This plate is the fixed foot of a small air-driven lifting table; it lies flat on the user's machine, held by M8 threads on a 100 mm square, and leads air at up to 1 MPa from the body to a standing piston rod. From the centre of its underside, the body stands at 7.5 mm with a 94 mm H7 bore 2.3 mm deep, M6 threads on a 74 mm square, air holes at (±18, −48) with their O-rings sunk in its foot, a hole for a 3 mm dowel at (−44, 27) and a 12 mm vent flute, open at the foot, at (20.8, −37.6); the rod's 45.97 mm foot stands at 10 mm, with M6 threads at (0, ±6.5), air holes at (±7, −1.4) and a hole for a 3 mm dowel at (7.5, 4.5); two M14 × 1 pin holders with 23 mm flanges, 2 mm thick, sit at (30.3, 17.5) and opposite. A moving tube, 50 mm inside and 91 mm outside, comes down to 8.5 mm and may dip 1 mm more, the rod can be pulled up with 2.6 kN, and we need 2,000 a year.

The plate must locate three neighbours and hide two air ways in 7.5 mm, so I mill it from 6061-T6 and anodise it. It is 120 mm square, 10 mm beyond the M8 centres. A 93.96 mm ring, 2 mm high, centres the body. Its 91.5 mm inside lets the tube dip into it.

A 49 mm boss fits inside the tube with 0.5 mm to spare all round. Its 46 mm recess centres the rod and leaves 10 mm of metal to resist the pull. All screw heads and holder flanges are sunk, so the underside stays flat.

Two 4.5 mm drillings enter from the edge, 44 mm deep, with 1.5 mm of wall above and below, or 1.4 mm at their plugged ends. They angle inward by 16°, because they start wide at the body and must end near the rod. Milled channels take the air the rest of the way under the rod's foot, which covers them and their oval seal recesses.

CAD program (CadQuery, mm):

```python
"""Base."""

from math import cos, dist, radians, sin, tan
import cadquery as cq

EDGE = 0.3  # broken edges
LEAD = 0.5  # lead-in chamfers
PRESS = 0.03  # interference of a press fit
CARBIDE_POINT, HSS_POINT = 140, 118
M8 = (8, 1.25, 6.8)
M14_FINE = (14, 1, 13)
M6_SEAT = (6.6, 10.5, 4.2)
DOWEL_TIGHT, DOWEL_DRILL = 2.98, 2.8
DOWEL_REAMED, DOWEL_DRILLED = 4.3, 5
PLATE = 120
BASE_T = 7.5
MOUNT_PITCH = 100
PILOT_D, PILOT_H, PILOT_PLAY = 94, 2, 0.04  # H7/g6
PILOT_BORE = 91.5  # wider than the 91 mm tube, which comes down into the ring
BOSS_D, BOSS_H, BOSS_RECESS = 49, 4, 1.5  # the plate is 10 thick under the rod: 95 MPa when the upper stop pulls with 2.6 kN
LOBE, LOBE_R = 43.5, 6.5
BODY_SCREW_PITCH = 2 * (LOBE - LOBE_R)
BODY_DOWEL = (-44, 27)
FLUTE_D = 12
FLUTE_R = 43
FLUTE_ANGLE = -61
AIR_X, AIR_ANGLE = 21.5, 16
AIR_D, AIR_DEPTH = 4.5, 44
PLUG_D, PLUG_SEAT_DEPTH = 25.4 * 3 / 16, 4  # a 3/16 inch ball, pressed down a reamed seat to its shoulder
PLUG_SEAT_D = PLUG_D - PRESS
WAY_D, WAY_FLOOR = 3, 2.5
DROP_AT, RISER_AT = 12.5, 45  # along a drilling
CHANNEL_DEPTH = 2.6  # the channels and the wide foot that covers them keep the drillings short
TRANSFER_DEPTH = 0.75
FOOT_RING_W = 6
PIN_R, PIN_ANGLES = 35, (30, 210)
HOLDER_D = 23
HOLDER_FLANGE = 2
HOLDER_SUNK = 0.2
FOOT_D = 46
ROD_SCREW_PITCH = 13
ROD_DOWEL = (7.5, 4.5)
ROD_WAY_X, ROD_WAY_Y = 7, -1.4
ROD_Z = BASE_T + BOSS_H - BOSS_RECESS
SIDES = (-1, 1)  # extend, retract


def polar(r, angle):
    return r * cos(radians(angle)), r * sin(radians(angle))


def square(pitch):
    return [(x * pitch / 2, y * pitch / 2) for x, y in ((-1, -1), (1, -1), (1, 1), (-1, 1))]


def air_out(side):
    """The way out of a base drilling."""
    return side * sin(radians(AIR_ANGLE)), -cos(radians(AIR_ANGLE)), 0


def air_points(along):
    """Where both base drillings are, that far in from the edge."""
    return [(side * AIR_X - along * air_out(side)[0], -PLATE / 2 - along * air_out(side)[1]) for side in SIDES]


MOUNTS = square(MOUNT_PITCH)
BODY_SCREWS = square(BODY_SCREW_PITCH)
ROD_SCREWS = [(0, side * ROD_SCREW_PITCH / 2) for side in SIDES]
PINS = [polar(PIN_R, angle) for angle in PIN_ANGLES]
ROD_WAYS = [(side * ROD_WAY_X, ROD_WAY_Y) for side in SIDES]
DROPS, RISERS = air_points(DROP_AT), air_points(RISER_AT)
CHANNEL_L = dist(RISERS[0], ROD_WAYS[0])
CHANNELS = [
    cq.Plane(((ax + bx) / 2, (ay + by) / 2, ROD_Z), (bx - ax, by - ay, 0), (0, 0, 1))
    for (ax, ay), (bx, by) in zip(RISERS, ROD_WAYS)
]
FLUTE = polar(FLUTE_R, FLUTE_ANGLE)
AIR_MOUTHS = [cq.Plane((side * AIR_X, -PLATE / 2, BASE_T / 2), (1, 0, 0), (0, -1, 0)) for side in SIDES]


def below(points):
    """The points as seen from under the plate."""
    return [(x, -y) for x, y in points]


def in_drillings(along):
    return [cq.Plane((x, y, BASE_T / 2), (0, 0, 1), air_out(side)) for side, (x, y) in zip(SIDES, air_points(along))]


def point_length(d, angle=CARBIDE_POINT):
    return d / 2 / tan(radians(angle / 2))


def turned(points):
    """A turned piece, from (radius, height) corners."""
    return cq.Workplane("XZ").polyline(points).close().revolve(360, (0, 0, 0), (0, 1, 0))


def drilled_hole(d, depth):
    return turned([(0, 0), (d / 2, 0), (d / 2, -depth), (0, -depth - point_length(d))])


PILOT_R, PILOT_TOP = (PILOT_D - PILOT_PLAY) / 2, BASE_T + PILOT_H
PILOT_RING = [(PILOT_BORE / 2, BASE_T), (PILOT_R, BASE_T), (PILOT_R, PILOT_TOP - EDGE), (PILOT_R - EDGE, PILOT_TOP), (PILOT_BORE / 2, PILOT_TOP)]
BOSS_TOP = BASE_T + BOSS_H
BOSS = [
    (0, BASE_T),
    (BOSS_D / 2, BASE_T),
    (BOSS_D / 2, BOSS_TOP),
    (FOOT_D / 2 + EDGE, BOSS_TOP),
    (FOOT_D / 2, BOSS_TOP - EDGE),
    (FOOT_D / 2, ROD_Z),
    (0, ROD_Z),
]
DOWEL_SEAT = [
    (0, 0),
    (DOWEL_TIGHT / 2 + EDGE, 0),
    (DOWEL_TIGHT / 2, -EDGE),
    (DOWEL_TIGHT / 2, -DOWEL_REAMED),
    (DOWEL_DRILL / 2, -DOWEL_REAMED),
    (DOWEL_DRILL / 2, -DOWEL_DRILLED),
    (0, -DOWEL_DRILLED - point_length(DOWEL_DRILL)),
]
# drilled and reamed from 2 mm outside the plate
AIR_DRILLING = [
    (0, 0),
    (PLUG_SEAT_D / 2, 0),
    (PLUG_SEAT_D / 2, -PLUG_SEAT_DEPTH - 2),
    (AIR_D / 2, -PLUG_SEAT_DEPTH - 2),
    (AIR_D / 2, -AIR_DEPTH - 2),
    (0, -AIR_DEPTH - 2 - point_length(AIR_D, HSS_POINT)),
]
AIR_MOUTH = [(0, 0), (AIR_D / 2 + EDGE, 0), (AIR_D / 2, -EDGE), (0, -EDGE)]

# plate, with its upper edges broken
base = (
    cq.Workplane("XY")
    .box(PLATE, PLATE, BASE_T, centered=(True, True, False))
    .edges("|Z")
    .fillet(LEAD)
    .faces(">Z")
    .workplane(origin=(0, 0, BASE_T))
    .pushPoints(MOUNTS)
    .hole(M8[0])
    .faces(">Z")
    .edges()
    .chamfer(EDGE)
)

# pilot ring and boss
flute = cq.Workplane("XY", origin=(*FLUTE, BASE_T)).circle(FLUTE_D / 2).extrude(PILOT_H)  # gap for the vent's air
base = base.union(turned(PILOT_RING)).cut(flute).union(turned(BOSS))

# screw and pin seats from below, then all the lower edges
base = (
    base.faces("<Z")
    .workplane(origin=(0, 0, 0))
    .pushPoints(below(BODY_SCREWS + ROD_SCREWS))
    .cboreHole(*M6_SEAT)
    .pushPoints(below(PINS))
    .cboreHole(M14_FINE[0], HOLDER_D, HOLDER_SUNK + HOLDER_FLANGE)
    .faces("<Z")
    .edges()
    .chamfer(EDGE)
)

for width, depth in ((FOOT_RING_W, TRANSFER_DEPTH), (WAY_D, CHANNEL_DEPTH)):
    for channel in CHANNELS:
        base = base.cut(cq.Workplane(channel).slot2D(CHANNEL_L + width, width).extrude(-depth))

for place in ((*BODY_DOWEL, BASE_T), (*ROD_DOWEL, ROD_Z)):
    base = base.cut(turned(DOWEL_SEAT).translate(place))

for plane in in_drillings(-2):
    base = base.cut(turned(AIR_DRILLING).val().moved(plane.location))
for plane in AIR_MOUTHS:
    base = base.cut(turned(AIR_MOUTH).val().moved(plane.location))

for points, z in ((DROPS, BASE_T), (RISERS, ROD_Z)):
    for x, y in points:
        base = base.cut(drilled_hole(WAY_D, z - WAY_FLOOR).translate((x, y, z)))

result = base
```
